In a sample changer, this part carries the needle up and down while a crank swings it over an arch. A level 6 mm post holds the needle 40 mm ahead of this part's axis, and ends 3 mm behind that axis. A notch in its underside, 3.5 mm long and centred on this part's axis, has a flat 2.5 mm below the post's axis. Heights are from the post's axis. The part slides upright in a bronze guide, a reamed 10 mm bore from 6 to 42 mm up, and travels 23 mm upward from there; the guide is slotted in front for the post. A 5 mm crank pin, level and parallel to the post, turns in it 47 mm up, and comes from the rear. The needle pushes up with 60 N. Spacers across the housing leave 13 mm below the post and 10 mm above the pin. The post must come back to the same place after service. One per machine, 150 a year, 15,000 cycles a year each.

Sliding in a round bore asks for a round bar: turned from stainless 420, hard enough to run on bronze, and 0.05 mm under the 10 mm bore. It is 61 mm long, from 8 mm below the post to 6 mm above the pin.

The pin's eye is a through hole reamed to 5.05 mm, so the crank turns freely in it. The post's hole is blind, 8 mm deep with a flat floor: the post is pushed home, and that fixes its reach. An M3 set screw comes up from the lower end onto the flat of the post's notch. It fixes the post's turn and holds it there, without anything standing out of the sliding surface.

The weak section is beside the post's hole. The needle's moment is 60 N × 40 mm = 2.4 N m, and the two flanks that remain there have a section modulus of about 18.6 mm³: some 130 MPa, which this steel carries. Chamfers of 0.5 mm lead it into the guide.

CAD program (FreeCAD, mm):

```python
"""Riser. Its lower end lies at z = 0, 8 mm below the post's axis, and the post comes from -Y. Constants in Y and Z are places in the machine."""

import FreeCAD as App
import Part
from FreeCAD import Vector

POST_Z = 250
CRANK_Z = 297
CRANK_PIN = 5
RISER_D, RISER_Y, RISER_Z = 10, 40, (242, 303)
NEEDLE_POST_D = 6
NEEDLE_POST_Y = (11, 43)
REAM_STOCK, REAM_SHORT = 0.2, 0.5  # what a reamer takes out, and how far it stops short of a floor
RUNNING = 0.05


def drill(shape, place, way, d, depth):
    return shape.cut(Part.makeCylinder(d / 2, depth, place, way))


def blind_seat(shape, place, way, d, depth):
    """A reamed hole with a flat floor to seat on."""
    shape = drill(shape, place, way, d, depth - REAM_SHORT)
    return drill(shape, place, way, d - REAM_STOCK, depth)


RISER_H, RISER_SEAT = RISER_Z[1] - RISER_Z[0], NEEDLE_POST_Y[1] - RISER_Y + RISER_D / 2
RISER_EYES = [Vector(0, -RISER_D / 2, z - RISER_Z[0]) for z in (POST_Z, CRANK_Z)]

riser = Part.makeCylinder((RISER_D - RUNNING) / 2, RISER_H)
riser = riser.makeChamfer(0.5, [e for e in riser.Edges if isinstance(e.Curve, Part.Circle)])
riser = blind_seat(riser, RISER_EYES[0], Vector(0, 1, 0), NEEDLE_POST_D, RISER_SEAT)
riser = drill(riser, RISER_EYES[1], Vector(0, 1, 0), CRANK_PIN + RUNNING, RISER_D)
riser = drill(riser, Vector(0, 0, 0), Vector(0, 0, 1), 3, POST_Z - RISER_Z[0])

result = riser.removeSplitter()
Part.show(result)
```
